Rain must not creep under the control pod on a mower's lid. This seal lies between the two.

- Below: the lid's flat roof, a 3.2 mm plastic sheet that bows if pushed hard.
- Above: the pod's foot, a flat ring 3.2 mm wide. Outside it measures 123 x 98 mm with 18 mm corners.
- Four screws, 95 x 70 mm apart inside the ring, draw the pod down until 2 mm remain between foot and lid.
- The seal is placed by hand on the lid before the pod and must stay put.
- Splashing water from all sides, sun-warmed plastic, frost in storage.
- 12,000 a year.

The lid's thin roof decides this piece. The foot covers about 400 x 3.2 = 1,280 mm². Solid rubber squeezed by a third would press with something like 1 MPa, over 1,000 N, and bow the lid's roof down between the screws. Soft closed-cell foam needs about 0.04 MPa, some 50 N in all, and its closed cells keep water out.

The foam is 3 mm thick, so the 2 mm gap squeezes it by a third. It is a flat ring, 4.4 mm wide: 1 mm shows outside the foot and 0.2 inside. If the hand lays it 1 mm off, one side of the foot still has 3.2 - (1 - 0.2) = 2.4 mm on foam, enough against splashes. An adhesive back holds it on the lid. A flat shape with no steps suits a steel-rule die, the cheapest tool for sheet foam.

The part in build123d (millimetres):

```python
"""Pod gasket.

z = 0 is the lid's roof. The mower's nose points to -x, and the origin lies over its rear axle, 152.5 mm behind the ring's middle.
POD is the pod's outline near its top, 1 mm inside that of its foot.
"""

import math
from build123d import *

def oblong(x0, x1, y0, y1, r):
    return [(x0, y0, r), (x1, y0, r), (x1, y1, r), (x0, y1, r)]


POD = oblong(-213, -92, -48, 48, 17)
POD_GASKET_T = 3
POD_GASKET_IN = -2
POD_GASKET_W = 4.4


def turns(corners, inset):
    """For each corner (x, y, radius) of a counter-clockwise outline moved in by inset: place, radius, the ways in and out, the angle between them."""
    spots = [Vector(x, y) for x, y, _ in corners]
    ways = [(b - a).normalized() for a, b in zip(spots, spots[1:] + spots[:1])]
    for spot, (_, _, r), a, b in zip(spots, corners, ways[-1:] + ways, ways):
        turn = math.atan2(a.cross(b).Z, a.dot(b))
        yield spot + Vector(-a.Y - b.Y, a.X + b.X) * (inset / (1 + a.dot(b))), max(r - inset * math.copysign(1, turn), 0.6) if r else 0, a, b, turn


def outline(corners, inset=0.0, z=0.0):
    """A closed wire through corners (x, y, radius), counter-clockwise, moved in by inset."""
    bends = []
    for spot, r, a, b, turn in turns(corners, inset):
        spot += Vector(0, 0, z)
        run = r * math.tan(abs(turn) / 2)
        bends.append((spot - a * run, spot + (b - a).normalized() * (r / math.cos(turn / 2) - r), spot + b * run) if r else (spot,))
    edges = []
    for bend, following in zip(bends, bends[1:] + bends[:1]):
        edges += [Edge.make_three_point_arc(*bend)] if len(bend) > 1 else []
        edges.append(Edge.make_line(bend[-1], following[0]))
    return Wire(edges)


corners = POD
inset = POD_GASKET_IN
wide = POD_GASKET_W
thick = POD_GASKET_T

with BuildPart() as gasket:
    extrude(Face(outline(corners, inset), [outline(corners, inset + wide)]), thick, dir=(0, 0, 1))

result = gasket.part
```
